Inside a toy dog's head we need a carrier for the main circuit board that also closes the backs of the two eyes against stray light.

Datum is the neck joint, x rearward, z up. The eyes are tubes that end at x=−9, centred at y=±14.4, z=29. They are ovals of 17 × 11.6 mm tilted 36° from upright, tops toward the middle, with 1 mm walls. Between them, a bridge and the shell's bosses take 2 × 8 mm screws at y=±4.6, z=31.6, driven from behind. The board is 1 mm thick. Its front face lies at x=−4.6, and 2 × 6 mm screws hold it at y=±9.5, z=20.4. Two 5 mm lamps stand on that face and must reach into the eyes.

The toy may fall 850 mm, so the board must not shake loose. We build 200,000 a year. There is free space in front of the board's screws, below the eyes' bridge.

A flat plate does both jobs. It is ABS, moulded, 1.2 mm thick, and lies against the eye tubes at x=−9.

Behind each eye the plate widens into an oval of 16 × 10.6 mm. That reaches half way across the tube's 1 mm wall, enough to close it. A 5.4 mm hole lets each lamp through.

Two bosses, 4.2 mm across, carry the board. From its face to the plate's front there are only 4.4 mm, while the screw reaches 5 mm past the board. So each boss continues 2.2 mm in front of the plate, into the free space, and the pilot hole is 5.6 mm deep.

The frame's own screws pass through 2.4 mm holes and clamp plate and eyes to the shell together. Their heads, 1.65 mm high, fit in the 3.2 mm between plate and board.

The model, in CadQuery:

```python
"""Head frame."""

from math import radians, tan

import cadquery as cq

DRAFT = 1.0
PIN_DRAFT = 0.7
GAP = 0.1  # sizes the lead-in of the screw holes
SCREW_D = 2.0
SCREW_LONG = 6.0
PILOT_D = 1.6
CLEAR_D = 2.4
BOSS_D = 4.2
SCREW_FLOOR = 1.4
PILOT_DEEP = SCREW_LONG - SCREW_FLOOR + 0.6
EYE_AT, EYE_LONG, EYE_WIDE, EYE_SLANT = (14.4, 29.0), 17.0, 11.6, 36
EYE_WALL = 1.0
FRAME_X, FRAME_THICK, FRAME_LOW, FRAME_HIGH = -9.0, 1.2, 18.0, 34.6
FRAME_SCREW = (4.6, 31.6)
LAMP_HOLE_D = 5.4
MAIN_BOARD_X, MAIN_BOARD_SCREW = -4.6, (9.5, 20.4)
SIDES = (-1, 1)


def pair(y, z):
    return [(side * y, z) for side in SIDES]


def cones(x, d, end_d, length):
    """Round bosses, or their holes, at the main board's screws: from x towards -X, d to end_d across."""
    solids = [
        cq.Solid.makeCone(d / 2, end_d / 2, length, cq.Vector(x, y, z), cq.Vector(-1, 0, 0))
        for y, z in pair(*MAIN_BOARD_SCREW)
    ]
    return cq.Workplane("XY").newObject([cq.Compound.makeCompound(solids)])


outline = (
    cq.Sketch()
    .push([(0, (FRAME_LOW + FRAME_HIGH) / 2)])
    .rect(2 * MAIN_BOARD_SCREW[0] + BOSS_D + 2, FRAME_HIGH - FRAME_LOW + 1)
    .reset()
    .vertices()
    .fillet(2)
    .reset()
)
for side in SIDES:
    outline = (
        outline.push([(side * EYE_AT[0], EYE_AT[1])])
        .ellipse((EYE_LONG - EYE_WALL) / 2, (EYE_WIDE - EYE_WALL) / 2, 90 + side * EYE_SLANT)
        .reset()
    )
outline = (
    outline.clean()
    .push(pair(*EYE_AT))
    .circle(LAMP_HOLE_D / 2, mode="s")
    .reset()
    .push(pair(*FRAME_SCREW))
    .circle(CLEAR_D / 2, mode="s")
    .reset()
)

boss_long = MAIN_BOARD_X - FRAME_X
pin_d, pin_long = BOSS_D - 0.6, 2.2
# Cored holes for the thread-forming screws, with a lead-in.
pilot_long = PILOT_DEEP + 0.4

frame = (
    cq.Workplane("YZ", origin=(FRAME_X, 0, 0))
    .placeSketch(outline)
    .extrude(FRAME_THICK)
    .union(cones(MAIN_BOARD_X, BOSS_D, BOSS_D + 2 * boss_long * tan(radians(DRAFT)), boss_long))
    .union(cones(FRAME_X, pin_d, pin_d - 2 * pin_long * tan(radians(DRAFT)), pin_long))
    .cut(cones(MAIN_BOARD_X, PILOT_D, PILOT_D - 2 * pilot_long * tan(radians(PIN_DRAFT)), pilot_long))
    .cut(cones(MAIN_BOARD_X, SCREW_D + 2 * GAP, PILOT_D - 2 * GAP, 4 * GAP))
)

result = frame
```
